A valve's 40 mm stem slides 84 mm up and down through its cover, and this bush guides it there, carries the packing above and stops the stem at full lift. Measure from the cover's lower face. The cover has a bore of 76 mm that ends at a step 51 mm up, where it narrows to 60 mm for the packing. The stem carries a 52 mm collar with a 45° cone on top, and at full lift the cone must seat tightly, meeting a 50 mm circle 8 mm below the cover's face. A wheel key can pull it there with 87 kN. The bush sits in water, oil or steam at up to 16 bar and 185 °C. Four hundred are needed yearly.

Stainless steel 304 resists the water and steam and can be welded, which fixes the bush without a thread in the cover. It is turned from bar with seat, bore and outside in one chucking, so the cone runs true to the guide.

The outside is 75.9 mm and the length 59 mm. The top 51 mm fill the cover's bore, and the lower 8 mm stand proud, leaving a corner for a fillet weld all round. The pull goes into the cover's step, not the weld: 87 kN over about 1,460 mm² is 60 MPa.

The bore of 40.2 mm leaves the stem 0.1 mm a side. Its mouth opens to 50 mm at 45°, matching the collar. The cone's projected area is 690 mm², so the hardest pull gives about 125 MPa.

CAD program (OpenSCAD, mm):

```openscad
// Backseat bush, upright; z = 0 is its lower end, 8 mm below the cover's lower face.

$fn = 96;

BUSH_D = 76;
BUSH_PLAY = 0.1;
BUSH_SEAT = 51;
BUSH_PROUD = 8;
BACKSEAT_R = 25;
STEM_BORE = 40.2;

r = (BUSH_D - BUSH_PLAY) / 2;
bore = STEM_BORE / 2;
top = BUSH_PROUD + BUSH_SEAT;

outside = [[r, 0], [r, top - 2], [r - 1, top]];
inside = [[bore, top], [bore, BACKSEAT_R - bore], [BACKSEAT_R, 0]];

rotate_extrude()
    polygon(concat(outside, inside));
```
